A steering lever comes up through the cover of a small box behind a wheelchair sitter's head. With the lever's upright axis as datum, the box is 110 mm wide and runs from 45 ahead to 71 behind, with M4 threads in its side walls 12 below the rim, at 29 ahead and 55 behind; these two walls stop 2 short of the rim, clear of the cover's bends, and the floor has a 5 mm drain under the lever; on the cover lies a 5 mm stop plate whose opening, 25.4 across by 31.6 fore and aft, limits the lever, held by four M4 screws at 30.65 to the side and 18 fore and aft that go on into blocks level with the rim. Two leads pass the stop plate 40 mm to each side in grommets with 9 mm lips underneath, drinks get spilled on it, and five are needed yearly.

The stop plate takes the lever's knocks, so the cover only has to keep out of the way and shed water. I make it from 2 mm 5052-H32, laser-cut with all its holes and folded twice.

The window is 29 by 36 mm, about 2 mm larger all round than the stop plate's opening, so the lever never touches thin sheet. The lead holes are 11 mm and leave 1 mm round the grommets' lips. Four 4.5 mm holes let the stop plate's screws clamp the cover flat on the blocks.

Skirts go down the two long sides only, so there are no corners to close. They are 40 mm deep and stand 0.3 mm off the walls, enough for the coating and the folding error. Water that runs over these edges drips off well below the rim. At the front and rear the cover ends flush with the walls, and the stop plate, 92 mm wide, covers the lead holes by only 0.5 mm, so a spill would creep in at these joints if they were left dry. I close them with neutral-cure silicone, which doesn't corrode metal: a 2 mm bead on the front and rear rims, from skirt to skirt, just before the cover goes on, and another round the stop plate's edge once its screws are tight. Whoever takes the cover off cuts these beads and lays new ones. What falls through the window leaves by the drain. Each skirt has two holes for the M4 side screws.

The part in CadQuery (millimetres):

```python
"""Sensor lid, on its back: z = 0 is its top face, z runs down and y forward. The origin is the box's middle, 13 behind the lever's axis."""

from math import cos, radians, tan
import cadquery as cq

SIDES = (-1, 1)  # left, right, seen from the front
CLEAR = {3: 3.4, 4: 4.5, 5: 5.5, 6: 6.6, 8: 9}  # clearance holes
BUSH_FLANGE = 1  # of the bushes in the lever's bearings, beside the blocks
PIPE = 19
BACK_Y = 230
HEAD_PLATE_T = 4
SHEET = 2
SHEET_R = 2
LID_PLAY = 0.3
LID_SCREW_DOWN = 12
SENSOR_W, SENSOR_L, SENSOR_D, SENSOR_Z, SENSOR_SKIRT, SENSOR_LID_SCREWS = 110, 116, 80, 917, 40, 42
SENSOR_FRONT = BACK_Y + PIPE / 2 + HEAD_PLATE_T
SENSOR_Y, PIVOT_Y = SENSOR_FRONT + SENSOR_L / 2, SENSOR_FRONT + 45
PIVOT_Z = 972
SWING = 15
GATE_T = 5
GATE_SCREWS = 36
LEAD_X = 40
LEAD_HOLE = 6
GATE_Z = SENSOR_Z + SENSOR_D + SHEET
STICK_W = 8
STICK_T = 14
END_PLAY = 0.15
YOKE_OUT = 24
CHEEK_T = 11
CHEEK_IN = YOKE_OUT + END_PLAY + BUSH_FLANGE
CHEEK_X = CHEEK_IN + CHEEK_T / 2


def cosine(angle):
    return cos(radians(angle))


def tangent(angle):
    return tan(radians(angle))


WINDOW = [2 * ((GATE_Z + GATE_T - PIVOT_Z) * tangent(SWING) + thick / 2 / cosine(SWING)) for thick in (STICK_W, STICK_T)]


def lid(across, along, skirt, screws):
    """A lid on its back, with a skirt on each x side."""
    reach = across / 2 + LID_PLAY + SHEET
    inside = (
        cq.Workplane("XY", origin=(0, 0, SHEET))
        .box(2 * (reach - SHEET), along, skirt - SHEET, centered=(True, True, False))
        .edges("|Y and <Z")
        .fillet(SHEET_R)
    )
    screw_holes = (
        cq.Workplane("YZ")
        .pushPoints([(s * screws, SHEET + LID_SCREW_DOWN) for s in SIDES])
        .circle(CLEAR[4] / 2)
        .extrude(2 * reach, both=True)
    )
    return (
        cq.Workplane("XY")
        .box(2 * reach, along, skirt, centered=(True, True, False))
        .edges("|Y and <Z")
        .fillet(SHEET_R + SHEET)
        .cut(inside)
        .cut(screw_holes)
    )


PIVOT_AT = PIVOT_Y - SENSOR_Y  # from the box's middle
GATE_HOLES = [(sx * CHEEK_X, sy * GATE_SCREWS / 2) for sx in SIDES for sy in SIDES]
LEAD_HOLES = [(s * LEAD_X, 0) for s in SIDES]
LID_WINDOW, LID_LEAD_HOLE = (round(WINDOW[0]) + 4, round(WINDOW[1]) + 4, 2), LEAD_HOLE + 5  # they clear the stop plate's opening and its grommets

cover = lid(SENSOR_W, SENSOR_L, SENSOR_SKIRT, SENSOR_LID_SCREWS)  # its flush ends are bedded in sealant on the rims

width, length, corner = LID_WINDOW
pivot = cq.Workplane("XY", origin=(0, -PIVOT_AT, 0))
cover = cover.cut(pivot.rect(width, length).extrude(SHEET).edges("|Z").fillet(corner))
for d, points in ((CLEAR[4], GATE_HOLES), (LID_LEAD_HOLE, LEAD_HOLES)):
    cover = cover.cut(pivot.pushPoints(points).circle(d / 2).extrude(SHEET, combine=False))

result = cover
```
